- Deck of a miniature two-wheel robot car. It carries boards and cells on top, and drives and caster below. Wiring must be visible through it.
- Datum: wheel axle x = 0, forward positive; centre line y = 0.
- Two drive units, 18.8 mm thick, bear on the underside at y = ±27.1. Each hangs between two flat tabs, 12 mm wide and 2.25 to 2.75 mm thick, centred at x = -20.6. The tabs lie on the unit's faces and their heads rest on the deck.
- Caster: swivel at x = -103.5, four M3 screws on 24 (x) by 30 mm (y). It touches the floor at x = -119.5 when trailing.
- Wheels begin at y = ±42.7.
- Load: 3 N at x = -41.6; each drive also twists the deck with 0.17 N m when its wheel is held.
- Boards use fixings up to M4; leads come up between the drives.
- The hole pattern changes between batches. 20,000 a year, indoors.

The deck must be clear and its holes must change without tooling, so I laser cut it from 2.5 mm acrylic sheet. It is 138 x 78 mm with bowed ends.

Each inner tab gets a closed slot and each outer tab an edge notch. The slots are 2.9 mm wide, 0.15 mm over the thickest tab; the notches are open to the side. The web between them is 18.6 mm, 0.2 mm less than the drive, so the tabs clamp the drive and not the sheet.

A 15 mm hole between the drives passes the leads. Ten 4.3 mm holes and three 4.5 mm slots suit M4 fixings, but four of the holes lie over the drives or so close beside them that no M4 nut fits below. Two cross-shaped windows leave room for sensor discs if the drives are turned round.

The crosses leave the weakest section under the load, 48 mm wide. The moment is 3 x 41.6 x 77.9 / 119.5 = 81 N mm. Two held wheels add 2 x 170 x 77.9 / 119.5 = 222 N mm. In 2.25 mm sheet the sum gives 7.5 MPa, which acrylic carries easily.

The part in build123d (millimetres):

```python
"""Plate."""

from build123d import *

M3_FREE = 3.4
BOX_THICK = 18.8
MOUNT_X = -20.6
BOX_FACE = BOX_THICK / 2
SHEET = 2.5
SLOT_PLAY, SLOT_CORNER = 0.2, 0.3
TAB_SLOT_WIDE = 2.9  # takes a tab from the thickest sheet
PLATE_FRONT, PLATE_LONG, PLATE_WIDE, END_RISE = 16.5, 138, 78, 11
END_R = ((PLATE_WIDE / 2) ** 2 + END_RISE**2) / (2 * END_RISE)
SPARE_D, ROW_XS, ROW_PITCH, CORNER_XS, EDGE_ROW_Y = 4.3, (-78.2, -1.5), 15.5, (-106, 0), 33.2
SLOT_WIDE, SIDE_SLOT_X, SIDE_SLOT_LONG, ARC_SLOT_INSET, ARC_SLOT_ANGLE = 4.5, -78.7, 36, 7, 35
WIRE_HOLE_X, WIRE_HOLE_D = -21.8, 15
CROSS_X, CROSS_Y, CROSS_LONG, CROSS_WIDE, CROSS_ARM = -41.6, 10, 21.4, 15, 7
TAB_STEM = 12
SWIVEL_X = -103.5
CASTER_PITCH_X = 24
CASTER_PITCH_Y = 30
BOX_Y = PLATE_WIDE / 2 - SHEET - BOX_FACE
SIDES = (1, -1)  # left, right

corner_front, corner_rear = PLATE_FRONT - END_RISE, PLATE_FRONT - PLATE_LONG + END_RISE
half = PLATE_WIDE / 2
with BuildPart() as plate:
    with BuildSketch():
        with BuildLine():
            Line((corner_rear, -half), (corner_front, -half))
            RadiusArc((corner_front, -half), (corner_front, half), -END_R)
            Line((corner_front, half), (corner_rear, half))
            RadiusArc((corner_rear, half), (corner_rear, -half), -END_R)
        make_face()
        # Notches for the outer tabs, slots for the inner ones; the web between them locates the gearbox in any thickness of sheet
        offset = (BOX_THICK - SLOT_PLAY + TAB_SLOT_WIDE) / 2
        with Locations(*[(MOUNT_X, side * (BOX_Y + way * offset)) for side in SIDES for way in SIDES]):
            RectangleRounded(TAB_STEM + 2 * SLOT_PLAY, TAB_SLOT_WIDE, SLOT_CORNER, mode=Mode.SUBTRACT)
        # Encoder windows and the opening for leads
        with Locations(*[(CROSS_X, side * CROSS_Y) for side in SIDES]):
            Rectangle(CROSS_LONG, CROSS_ARM, mode=Mode.SUBTRACT)
            Rectangle(CROSS_ARM, CROSS_WIDE, mode=Mode.SUBTRACT)
        with Locations((WIRE_HOLE_X, 0)):
            Circle(WIRE_HOLE_D / 2, mode=Mode.SUBTRACT)
        # Slots and holes for boards and sensors
        with Locations(*[(SIDE_SLOT_X, side * EDGE_ROW_Y) for side in SIDES]):
            SlotOverall(SIDE_SLOT_LONG, SLOT_WIDE, mode=Mode.SUBTRACT)
        with BuildLine(mode=Mode.PRIVATE):
            arc = CenterArc((PLATE_FRONT - END_R, 0), END_R - ARC_SLOT_INSET, -ARC_SLOT_ANGLE / 2, ARC_SLOT_ANGLE)
        SlotArc(arc, SLOT_WIDE, mode=Mode.SUBTRACT)
        with Locations(*[(x, k * ROW_PITCH) for x in ROW_XS for k in (-1, 0, 1)], *[(x, side * EDGE_ROW_Y) for x in CORNER_XS for side in SIDES]):
            Circle(SPARE_D / 2, mode=Mode.SUBTRACT)
        with Locations((SWIVEL_X, 0)), GridLocations(CASTER_PITCH_X, CASTER_PITCH_Y, 2, 2):
            Circle(M3_FREE / 2, mode=Mode.SUBTRACT)
    extrude(amount=SHEET)

result = plate.part
```
